Background: in a pair of snap-setting pliers, this lever turns between the cheeks of the other. Coordinates start at the pivot's centre: x to the handle, z to the palm, y across.

Requirements:
- Pass between cheeks 10.2 mm apart and turn 37° on a 5 mm pin.
- Carry a die with a 12.5 mm base at x −34, z −9, facing +z, by a riveted 4.5 mm shank.
- House a spring coil 6.55 mm wide round the pin; its leg pushes outward under the handle at x 23, z 16.5.
- Carry a latch on the +y flank, at x 16.9, z 9.4. Its rivet has a 2.6 mm tail, closed inside the lever to 3.9 mm by a straight punch.
- Meet the opening stop at x −3, z −11, with 23 N.
- Take a soft grip from x 24.
- Bear 250 N at x 85, hence 625 N at the die, without lasting bend.
- Resist damp hands. Quantity: 200,000 a year.

Width settles this part. Cheeks 10.2 mm apart allow 10 mm with 0.1 mm of play a side, and the coil needs 6.55 mm inside. A channel of 1.5 mm sheet leaves 7 mm, so both fit.

It is pressed from S355MC and chrome plated. The web carries the die at the jaw and faces the palm at the handle; near the pivot it is cut away, leaving two flat cheeks. The jaw is pressed to a flat land at z −9 with a 4.6 mm hole for the die's shank.

Just behind the land the section is only about 6 mm deep. There 625 N × 7.7 mm = 4.8 Nm on about 24 mm³ gives 200 MPa, against a yield of 355 MPa.

The pin runs in 5.1 mm holes. The latch rivet's tail has a 2.7 mm hole in the +y flank, and a 4.5 mm hole opposite lets the punch reach it. The plain rims meet the stop. The cut-out's roots need a test.

The part in build123d (millimetres):

```python
"""Inner lever. It lies turned over in the tool, so the latch sits on its +Y flank."""

from functools import cache
from build123d import *

SHEET = 1.5
WIDTH = 10  # of the inner lever and of both jaws
PLAY = 0.1  # between the cheeks, a side; it keeps the dies in line within 0.25
SPREAD = WIDTH + 2 * (PLAY + SHEET)  # over the outer lever's cheeks and handle
CORNER = 2.5 * SHEET  # outside radius from web to flank
NOSE, TAIL = -44, 106  # ends of the channel before its rim is trimmed
FRONT, BACK, BELOW, ABOVE = NOSE - 5, TAIL + 5, -20, 36  # where the lines run out
JAW = -9  # the face that carries the die
CROWN = JAW + 0.9  # pressed down from here to JAW, the jaw's crown is a flat land over 7 wide
LAND = [(FRONT, JAW, 0), (-26.3, JAW, 4), (-22.2, -4, 0), (FRONT, -4, 0)]
WEB = [(FRONT, -11.5, 0), (-38, CROWN, 10), (-25.3, CROWN, 5), (-19.4, -3, 3), (-17, 5, 10), (-4, 15.6, 20),
       (13.8, 15.6, 15), (35.5, 23.5, 90), (85, 26, 100), (BACK, 30.2, 0)]
RIM = [(FRONT, -12.5, 0), (-40, -14.6, 20), (-2.6, -14.9, 50), (21.4, 6.5, 35), (42, 13.8, 90),
       (86, 17.3, 60), (97, 20.2, 9), (103, ABOVE, 0)]
JOGGLE = [(-35, WIDTH, 20), (-21, SPREAD, 20)]  # the outer jaw widens gently: x, width, radius
WINDOW_LEDGE, WINDOW_CORNER = 2.5, 2  # the window is punched through the web, so far inside the flanks
OUTER_WINDOW, INNER_WINDOW = (-18.5, 2), (-18.5, 9.7)  # its ends in x
CHEEK = [(-22, -2.9, 0), (-16.2, -2.9, 9), (-7, 7.4, 22), (3, 12, 20)]  # beside it the cheeks are trimmed to this line
OUTER_CHEEK = CHEEK + [(9.5, 13.3, 15), (16, 17.2, 0)]
INNER_CHEEK = CHEEK + [(8.8, 13.1, 5), (11.3, 18, 0)]
LATCH_AT = (16.9, 9.4)
HOLE_PLAY, RUNNING_PLAY = 0.1, 0.1  # round a shank that is set in its hole, and one that is turned on
PIVOT_D = 5
LATCH_RIVET_TAIL_D = 2.6
ACCESS_D = 4.5  # the riveting punch reaches that tail through the far flank
DIE_X = -34
DIE_SHANK_D = 4.5


def outline(corners, plane=Plane.XZ, grow=0):
    """A face through corners (u, v, radius), made larger all round by grow."""
    with BuildSketch(plane) as face:
        with BuildLine():
            FilletPolyline([c[:2] for c in corners], radius=[c[2] for c in corners], close=True)
        make_face()
        if grow:
            offset(amount=grow)
    return face.sketch


def under_web(grow):
    """All that lies under the web's face."""
    return outline(WEB + [(BACK, BELOW, 0), (FRONT, BELOW, 0)], grow=grow)


def over_rim(grow=0):
    """All that lies over a lever's rim."""
    return outline(RIM + [(FRONT, ABOVE, 0)], grow=grow)


def shoulders(body, floor):
    """The edges above floor where a body's top meets its flanks."""
    edges = body.edges() - body.edges().filter_by(Axis.Y) - body.edges().filter_by(Axis.Z, tolerance=1)
    return edges.filter_by_position(Axis.Z, floor, ABOVE)


def width(outer):
    return SPREAD if outer else WIDTH


@cache
def channel(outer, inset=0):
    """The body inside a lever's skin; with inset = SHEET, the room in the channel."""
    side = [(NOSE, WIDTH, WIDTH / 2), *(JOGGLE if outer else []), (TAIL, width(outer), 0)]
    plan = [(x, -w / 2, r) for x, w, r in side] + [(x, w / 2, r) for x, w, r in side[::-1]]
    with BuildPart() as body:
        extrude(under_web(-inset), SPREAD, both=True)
        extrude(outline(plan, Plane.XY, -inset), ABOVE, both=True, mode=Mode.INTERSECT)
        fillet(shoulders(body, JAW - 2 * SHEET), CORNER - inset)
        extrude(outline(LAND, grow=inset), SPREAD, both=True, mode=Mode.SUBTRACT)
    return body.part


def window(outer):
    """The window's corners, seen from above."""
    (front, back), half = OUTER_WINDOW if outer else INNER_WINDOW, width(outer) / 2 - WINDOW_LEDGE
    return [(x, y, WINDOW_CORNER) for x, y in ((front, -half), (back, -half), (back, half), (front, half))]


def over_cheek(outer):
    """The corners of what is trimmed off a cheek, seen from the side."""
    cheek = OUTER_CHEEK if outer else INNER_CHEEK
    return cheek + [(cheek[-1][0], ABOVE, 0), (cheek[0][0], ABOVE, 0)]


INNER_HOLES = [*((PIVOT_D + RUNNING_PLAY, side, (0, 0)) for side in (-1, 1)),
               (LATCH_RIVET_TAIL_D + HOLE_PLAY, 1, LATCH_AT), (ACCESS_D, -1, LATCH_AT)]
outer = False
flank_holes = INNER_HOLES

with BuildPart() as part:
    add(channel(outer))
    add(channel(outer, SHEET), mode=Mode.SUBTRACT)
    extrude(over_rim(), SPREAD, both=True, mode=Mode.INTERSECT)
    extrude(outline(window(outer), Plane.XY), ABOVE, both=True, mode=Mode.SUBTRACT)
    extrude(outline(over_cheek(outer)), SPREAD, both=True, mode=Mode.SUBTRACT)
    with Locations((DIE_X, 0, JAW)):
        Hole((DIE_SHANK_D + HOLE_PLAY) / 2)
    for diameter, side, at in flank_holes:
        with BuildSketch(Plane.XZ), Locations(at):
            Circle(diameter / 2)
        extrude(amount=SPREAD, dir=(0, side, 0), mode=Mode.SUBTRACT)

result = part.part
```
